This piece closes the housing of a toy car's drive motor and holds its encoder board.

Datum: motor axis, and the housing's rim as z = 0, with z outward. The housing is 30 × 30 mm. Its y walls stand 27.9 mm apart inside at the rim and have four windows, 5.2 mm wide, at x = ±7.5, whose near edge is 5.5 mm below the rim. A board of 25 × 24 × 1.6 mm lies on the rim, borne only at its corners; it may be 10% too thick. A 14 mm magnet turns above it, up to z = 5.6.

Two sockets, 3.6 mm across with a 2.5 mm bore, stand at x = ±10, y = −4.5 and end at z = 10; pulling their plugs must not load the solder. A plug of 8 × 2.6 mm enters at x = 0, y = −9.8.

Two frame studs at z = 11.1, touching near x = ±12.7, y = 7.5, stop the motor's 11 N thrust through this part. 5,000 a year.

The frame studs set the height: 10.85 mm from the rim leaves 0.25 mm of play. The thrust then passes from the housing's rim through the cap's walls to its 1.85 mm end wall.

The play is for a thick board: one 0.16 mm over size lifts the cap to 11.01 mm, still 0.09 mm short of the studs. A cap 11.0 mm high, with 0.1 mm of play, would be lifted to 11.16 mm, 0.06 mm into the studs' place.

Four catches, 5 mm wide, reach 8 mm into the housing. They bend about 0.45 mm on the way in, roughly 2% strain (1.5 × 1.15 × 0.45 / 6.2²), which PA6 takes well. Their barbs sit 0.2 mm past the windows' edges, so the cap still latches over a board 0.16 mm too thick.

Four ribs come down from the end wall to z = 1.6 at x = 11.3 mm and beyond, above the corners where the board is supported, and well outside the magnet.

Over each socket the end wall has a 2.9 mm hole with a 0.85 mm lip. The plug's pin passes, the 3.6 mm socket does not, so the lip takes the pull. An 8.6 × 3.2 mm opening admits the encoder's plug. The cap is injection moulded, with four side slides.

CAD program (build123d, mm):

```python
"""Motor cap. It closes the housing at z = 0; four catches reach into the windows there. Four ribs hold the board on the housing's rim,
and a lip over each socket takes the pull of its plug."""

from build123d import *

GRID = 15
EDGE = 0.25  # broken edges
DRAFT = 0.6  # degrees
GROOVE_D = 4.1  # width of the frame's grooves, which hold its studs
GRIP = 0.08  # the frame's studs are so much thicker than its grooves
STUD_D = GROOVE_D + GRIP
BEAM_X = (2 * GRID, 4 * GRID)
POST_X = (1.5 * GRID, 6.5 * GRID)
PLAY = 0.2
SOCKET_W = 8
SOCKET_T = 2.6
MOTOR_X = BEAM_X[0]
MOTOR_W = 30
STUD_PLAY = 0.25  # the thickest board lifts the cap 0.16
MOTOR_L = POST_X[1] - STUD_D / 2 - STUD_PLAY - MOTOR_X  # housing and cap together; the cap ends so far short of the two frame studs
HOUSING_WALL = 2  # the housing's end wall
END_WALL = 1.85  # the cap's
ROOM_H = 26.9
CAP_ROOM_W = 26.6
CAP_ROOM_H = 25.4
CATCH_X, CATCH_W, CATCH_L = 7.5, 5, 8
CATCH_PLAY = 0.2  # room past the cap's barbs, so that they latch over the thickest board
CAN_L = 30.8
GEARBOX_L = 19
CAN_Z = HOUSING_WALL + GEARBOX_L
BOARD_GAP = 2.5
HOUSING_L = BOARD_Z = CAN_Z + CAN_L + BOARD_GAP  # the board lies on the housing's rim
BOARD_T = 1.6
CLAMP_X, CLAMP_Y, CLAMP_T = 11.3, 8.5, 1.2  # the cap's ribs hold the board down
JACK_X = 10
JACK_Y = -4.5
HEADER_Y = -9.8
JACK_D = 3.6
JACK_BORE = 2.5
JACK_LIP = 0.85
SIDES = (-1, 1)  # right, left
UP = (Align.CENTER, Align.CENTER, Align.MIN)
DOWN = (Align.CENTER, Align.CENTER, Align.MAX)
CUT = Mode.SUBTRACT


def level(z):
    return Plane.XY.offset(z)


JACKS = [(side * JACK_X, JACK_Y) for side in SIDES]  # low, so that the plugs pull out under the frame

depth, out = MOTOR_L - HOUSING_L, ROOM_H / 2 + 0.35
with BuildPart() as cap:
    Box(MOTOR_W, MOTOR_W, depth, align=UP)
    chamfer(cap.edges(), EDGE)
    for side in SIDES:
        with BuildSketch(Plane.YZ.offset(side * CATCH_X)):
            catch = 2.5 - CATCH_PLAY - CATCH_L
            Polygon((12, 0), (12, -CATCH_L), (out - 0.3, -CATCH_L), (out + 0.55, catch - 0.5), (out + 0.55, catch), (out, catch), (out, 0), align=None)
            mirror(about=Plane.YZ)
        extrude(amount=CATCH_W / 2, both=True)
    with BuildSketch(level(-CATCH_L)):
        RectangleRounded(CAP_ROOM_W, CAP_ROOM_H, 1.5)
    extrude(amount=CATCH_L + depth - END_WALL, taper=DRAFT, mode=CUT)
    with BuildSketch(level(depth - END_WALL)):
        with GridLocations(CLAMP_X + MOTOR_W / 2 - 1, 2 * CLAMP_Y, 2, 2):
            Rectangle(MOTOR_W / 2 - 1 - CLAMP_X, CLAMP_T)
    extrude(amount=BOARD_T + END_WALL - depth, taper=DRAFT)
    with BuildSketch(level(depth)):
        with Locations(*JACKS):
            Circle(JACK_BORE / 2 + PLAY)
        with Locations((0, HEADER_Y)):
            Rectangle(SOCKET_W + 0.6, SOCKET_T + 0.6)
    extrude(amount=-END_WALL, mode=CUT)
    with Locations(*[(x, y, depth - JACK_LIP) for x, y in JACKS]):
        Cylinder(JACK_D / 2 + PLAY, END_WALL - JACK_LIP, align=DOWN, mode=CUT)

result = cap.part
```
